- The link between the roll joint and the wrist fork of a painting robot.
- Datum: the root joint face, at 0 on the roll axis. The fork's joint face is at 337 mm.
- Root neighbour: flange 136 across, spigot 90 × 4, eight M6 threads on a 116 mm circle, 30° and 60° into each quarter.
- Fork: flange 126 across, spigot 90 × 4, eight 6.6 mm holes on 110 mm at the same angles; screws come from its side.
- One 6 mm locating pin at each joint, on the screw circle at 0°.
- Four leads, 5 and 6 mm thick, twist freely inside.
- Payload: 10 kg, 1077 mm from the root face. Bending at the root peaks at 800 N m.
- The upper arm passes 105 mm to one side.
- Every gram counts at this distance. Indoors; 200 a year.

Stiffness for little weight decides this piece: a wide, thin tube in A356, sand-cast round a straight core. Turning it from bar would cut most of the metal away.

The tube is 92 mm outside and 78 inside, so I = π/64 × (92⁴ − 78⁴) = 1.70 × 10⁶ mm⁴. The peak of 800 N m gives 22 MPa. The payload's mean moment of 89 N m turns the end by 89,000 × 337 / (72,000 × 1.70 × 10⁶) = 0.00025 rad, or about 0.2 mm at the load.

The root flange is 16 mm thick, with clear holes and machined seats for the screw heads behind it. The tip flange is 22 mm thick, to hold M6 threads 14 mm deep. Four ribs at each end lead the load from flange to tube.

Both faces have a 90 mm recess, 5 mm deep, for the spigots. The bore stays as cast, since the leads hang free in it. An M8 thread in the root flange's rim takes an index screw.

The part in CadQuery (millimetres):

```python
"""Forearm neck. The roll axis is x; the root joint face, the brief's 0, lies at x = 229, and the fork's joint face at x = 566."""

import math
import cadquery as cq

PITCH = {3: 0.5, 4: 0.7, 5: 0.8, 6: 1, 8: 1.25, 10: 1.5, 12: 1.75, 16: 2, 32: 1.5}
CLEAR = {3: 3.4, 4: 4.5, 5: 5.5, 6: 6.6, 8: 9, 10: 11, 12: 13.5, 16: 18}
DRILL_POINT = math.tan(math.radians(20))


def polar(r, angle):
    return r * math.cos(math.radians(angle)), r * math.sin(math.radians(angle))


NECK_X = 229
NECK_R, NECK_WALL, NECK_ROOT_D, NECK_TIP_D, FORK_X = 46, 6, 136, 126, 566
NECK_ROOT_T = 16
NECK_TIP_T = 22
SCREW_ANGLES = [a + b for a in range(0, 360, 90) for b in (30, 60)]
NECK_SCREW_R, FORK_SCREW_R = 58, 55
NECK_SCREWS = [polar(NECK_SCREW_R, a) for a in SCREW_ANGLES]
FORK_SCREWS = [polar(FORK_SCREW_R, a) for a in SCREW_ANGLES]
NECK_PILOT, FORK_PILOT = 90, 90
PILOT_DEPTH, PILOT_LEAD = 5, 0.8
NECK_DOWEL, FORK_DOWEL = (6, (58, 0)), (6, (55, 0))
J4_INDEX = (238, 0)
BACK_FACE = (50, 4, 6)  # seats behind a flange: diameter, height, reach past the screw


def outline(workplane, corners):
    """A polygon of (u, v, radius) corners with its corners rounded."""
    points = [cq.Vector(u, v, 0) for u, v, _ in corners]
    for k, (p, (_, _, r)) in enumerate(zip(points, corners)):
        a = (p - points[k - 1]).normalized()
        b = (points[(k + 1) % len(points)] - p).normalized()
        half = a.getAngle(b) / 2
        start = p - a * (r * math.tan(half))
        workplane = workplane.lineTo(start.x, start.y) if k else workplane.moveTo(start.x, start.y)
        if r:
            middle = p + (b - a).normalized() * (r / math.cos(half) - r)
            end = p + b * (r * math.tan(half))
            workplane = workplane.threePointArc((middle.x, middle.y), (end.x, end.y))
    return workplane.close()


def creases(body):
    """The sharp inside corners of a body."""
    found = []
    for edge in body.Edges():
        faces = edge.ancestors(body, "Face").Faces()
        if len(faces) != 2:
            continue
        middle = edge.positionAt(0.5)
        a, b = [face.normalAt(middle) for face in faces]
        if a.dot(b) < 0.9 and body.isInside(middle + (a - b).normalized() * 0.3):
            found.append(edge)
    return found


def gussets(x0, r0, x1, r1, width):
    """Four ribs that run from a flange down to the tube."""
    ribs = []
    for axis in "yz":
        sections = []
        for x, r in ((x0, r0), (x1, r1)):
            corners = [(-width / 2, -r), (width / 2, -r), (width / 2 + 2, 0),
                       (width / 2, r), (-width / 2, r), (-width / 2 - 2, 0)]
            corners = [(w, h, 3) if axis == "y" else (h, w, 3) for w, h in corners]
            sections.append(outline(cq.Workplane("YZ", origin=(x, 0, 0)), corners).val())
        ribs.append(cq.Solid.makeLoft(sections, True))
    return ribs


def round_holes(workplane, points, profile):
    """Holes of a (radius, depth) profile, sunk along the workplane's normal."""
    tool = cq.Workplane("XZ").polyline(profile).close().revolve(360, (0, 0, 0), (0, 1, 0)).val()
    return workplane.pushPoints(points).eachpoint(lambda loc: tool.moved(loc), True)


def tapped(workplane, points, m, depth):
    """Metric threads, at their major diameter; drilled 2.5 pitches deeper."""
    core, deep = round(m - PITCH[m] + 0.01, 1), depth + 2.5 * PITCH[m]
    return round_holes(workplane, points, [
        (0, 0), (m / 2, 0), (m / 2, depth), (core / 2, depth), (core / 2, deep),
        (0, deep + core / 2 * DRILL_POINT)])


def dowelled(workplane, dowel, room=0):
    """The reamed hole for half a dowel; room: on the side where it slides in."""
    d, place = dowel
    depth, drill_r = d + room, d / 2 - 0.1
    return round_holes(workplane, [place], [
        (0, 0), (d / 2, 0), (d / 2, depth), (drill_r, depth), (drill_r, depth + 1),
        (0, depth + 1 + drill_r * DRILL_POINT)])


root, tip = NECK_X + NECK_ROOT_T, FORK_X - NECK_TIP_T

# Tube and flanges
neck = outline(cq.Workplane("XY"), [
    (NECK_X, 0, 0), (NECK_X, NECK_ROOT_D / 2, 0), (root + 1.6, NECK_ROOT_D / 2, 1.5),
    (root + 3, NECK_R + 1, 3), (300, NECK_R, 0), (tip - 12, NECK_R, 20),
    (tip, NECK_R + 7, 4), (tip + 2, NECK_TIP_D / 2, 3), (FORK_X, NECK_TIP_D / 2, 0), (FORK_X, 0, 0),
]).revolve(360, (0, 0, 0), (1, 0, 0))

for rib in gussets(root - 4, NECK_ROOT_D / 2 - 3, 345, NECK_R - 2.5, 20):
    neck = neck.union(rib)
for rib in gussets(tip + 6, NECK_TIP_D / 2 - 3, tip - 26, NECK_R - 2.5, 20):
    neck = neck.union(rib)
neck = neck.newObject(creases(neck.solids().val())).fillet(2.5)

# Core and pilots
core_r = NECK_R - NECK_WALL - 1
neck = neck.cut(
    cq.Workplane("XY")
    .polyline([
        (NECK_X, 0),
        (NECK_X, NECK_PILOT / 2 + PILOT_LEAD),
        (NECK_X + PILOT_LEAD, NECK_PILOT / 2),
        (NECK_X + PILOT_DEPTH, NECK_PILOT / 2),
        (NECK_X + PILOT_DEPTH, core_r),
        (FORK_X - PILOT_DEPTH, core_r),
        (FORK_X - PILOT_DEPTH, FORK_PILOT / 2),
        (FORK_X - PILOT_LEAD, FORK_PILOT / 2),
        (FORK_X, FORK_PILOT / 2 + PILOT_LEAD),
        (FORK_X, 0),
    ])
    .close()
    .revolve(360, (0, 0, 0), (1, 0, 0))
)

# Root joint
root_face = cq.Workplane("YZ", origin=(NECK_X, 0, 0))
neck = neck.cut(root_face.pushPoints(NECK_SCREWS).circle(CLEAR[6] / 2).extrude(NECK_ROOT_T + 3))
neck = neck.cut(dowelled(cq.Workplane("YZ", origin=(NECK_X, 0, 0)), NECK_DOWEL, room=1))

# Tip joint
tip_plane = cq.Plane(origin=(FORK_X, 0, 0), xDir=(0, 1, 0), normal=(-1, 0, 0))
neck = neck.cut(tapped(cq.Workplane(tip_plane), FORK_SCREWS, 6, 14))
neck = neck.cut(dowelled(cq.Workplane(tip_plane), FORK_DOWEL))

# Seats for screw heads behind the root flange, open toward its rim
seat_d, seat_height, past = BACK_FACE
neck = neck.cut(
    cq.Workplane("YZ", origin=(root, 0, 0))
    .pushPoints([polar(NECK_SCREW_R - past + seat_d / 2, a) for a in SCREW_ANGLES])
    .cylinder(seat_height, seat_d / 2, centered=(True, True, False))
)

# Index thread
index_place = cq.Workplane("ZX", origin=(J4_INDEX[0], -NECK_ROOT_D / 2, J4_INDEX[1]))
neck = neck.cut(tapped(index_place, [(0, 0)], 8, 10))

result = neck
```
